This arm carries a robot's drive wheel and trails from a pivot; one piece should serve left and right. Datum: the axle's axis, x astern, y up, mm.

- Pivot: a steel sleeve with a seat 18 across and 20 long, pressed in at (-115, 7).
- Axle: 17 across, with a flat 7 below its axis. A plate pushes up on the flat, drawn by two M5 screws at x ±14.
- Brake: lies on the arm's side, held by M4 x 25 screws from the other side at (±32, 0), threads 6.5 deep.
- Spring, 20 across, on a face at y 19.5, x 85, round a buffer with an M4 x 13 stud.
- Underneath, at y -5.5: the same buffer at x 103, and a cable clip, M4, at x 76.

The floor plate's opening ends at x 118. Worst knock: 638 N up at the tyre, 53 beside the arm's middle, and 349 N down at the spring. Damp floors, 600 a year.

The seats for spring and buffers lie 25 mm apart in height, and the sleeve wants 20 mm of width. So the arm is a straight bar of 25 x 20 mm, milled from 6061. It ends at x 113, 5 mm short of the opening's end.

The axle sits in a slot open at the bottom. Its flat stands 1.5 mm below the arm, so the plate always grips it. Above the slot 11 mm of metal is left, the weakest section in bending: 349 x 85 = 29,700 N mm on 20 x 11² / 6 = 403 mm³ is 74 MPa. The tyre's twist, 638 x 53 = 34 N m, raises that to at most 125 MPa, under half of yield.

Slot, pivot bore and brake holes are cut in one set-up, which keeps axle and pivot parallel. The tapped holes lie on the arm's mid-plane and both ends of the bore are chamfered, so the sleeve can go in from either face and one arm fits both sides. It is anodised, with its fits masked.

The part in build123d (millimetres):

```python
"""Swing arm. Its origin lies on the axle's axis; x runs astern and y up. It serves on either side."""

import math
from build123d import *

POST_TAP = (4, 9, 12)
CLAMP_TAP = (5, 13, 16)
BUFFER_TAP = (4, 15, 18)
CLEAR = {2.5: 2.9, 3: 3.4, 4: 4.5, 5: 5.5, 6: 6.6, 8: 9, 10: 11}
AXLE_D = 17
BRAKE_PITCH = 64
ARM_L, PIVOT_RISE, TAIL_L, ARM_W, ARM_H, TAIL_CORNER = 115, 7, 113, 20, 25, 3
CLAMP_PITCH = 28
BUSH_LEAD = 0.4
SLEEVE_SEAT = 18
LEAD_CLIP_AT, SPRING_AT, DROOP_AT = 76, 85, 103  # behind the axle: the clip of the brake's lead, the spring with the upper buffer in it, and the lower buffer
ARM_TOP = PIVOT_RISE + ARM_H / 2
ARM_BOTTOM = PIVOT_RISE - ARM_H / 2
SIDES = (1, -1)  # signs, for holes on both sides of a centre


def tan(degrees):
    return math.tan(math.radians(degrees))


def grid(dx, dy, x=0, y=0):
    """The corners of a rectangle about (x, y); two points if a side is 0."""
    return sorted({(x + i * dx / 2, y + j * dy / 2) for i in SIDES for j in SIDES})


BRAKE_HOLES = grid(BRAKE_PITCH, 0)


def circles(*patterns):
    """A sketch of holes: each pattern is a diameter and its places."""
    with BuildSketch() as sketch:
        for d, places in patterns:
            with Locations(*places):
                Circle(d / 2)
    return sketch.sketch


def turned(profile):
    """The half section through (radius, z) points, to revolve about z."""
    with BuildSketch(Plane.XZ) as section:
        with BuildLine():
            Polyline(*profile, close=True)
        make_face()
    return section.sketch


def tapped(d, depth, core_depth):
    """A blind tapped hole that goes down from z = 0, with its drill's point."""
    core = (d - {3: 0.5, 4: 0.7, 5: 0.8, 6: 1, 8: 1.25}[d]) / 2
    with BuildPart() as hole:
        revolve(turned([(0, 0), (d / 2, 0), (d / 2, -depth), (core, -depth), (core, -core_depth), (0, -core_depth - core / tan(59))]), Axis.Z)
    return hole.part


CLAMP_SEATS = [(s * CLAMP_PITCH / 2, ARM_BOTTOM) for s in SIDES]
BUFFER_SEATS = [(SPRING_AT, ARM_TOP), (DROOP_AT, ARM_BOTTOM)]
ARM_TAPS = [(CLAMP_SEATS, CLAMP_TAP), (BUFFER_SEATS, BUFFER_TAP), ([(LEAD_CLIP_AT, ARM_BOTTOM)], POST_TAP)]


def arm_seat(x, y):
    """On the arm's upper or lower face, looking away from it."""
    return Plane((x, y, 0), (1, 0, 0), (0, math.copysign(1, y), 0)).location


with BuildPart() as arm:
    with BuildSketch() as outline:
        with Locations((-ARM_L, PIVOT_RISE)):
            Rectangle(ARM_L + TAIL_L, ARM_H, align=(Align.MIN, Align.CENTER))
            fillet(outline.vertices().group_by(Axis.X)[-1], TAIL_CORNER)
            Circle(ARM_H / 2)
            Circle(SLEEVE_SEAT / 2, mode=Mode.SUBTRACT)  # H7
        with Locations((0, -AXLE_D)):  # slot for the axle
            SlotCenterToCenter(2 * AXLE_D, AXLE_D, rotation=90, mode=Mode.SUBTRACT)
    extrude(amount=ARM_W / 2, both=True)
    chamfer([e for e in arm.edges().filter_by(GeomType.CIRCLE) if e.is_closed], BUSH_LEAD)
    extrude(circles((CLEAR[4], BRAKE_HOLES)), ARM_W, both=True, mode=Mode.SUBTRACT)
    for places, tap in ARM_TAPS:
        with Locations(*[arm_seat(*place) for place in places]):
            add(tapped(*tap), mode=Mode.SUBTRACT)

result = arm.part
```
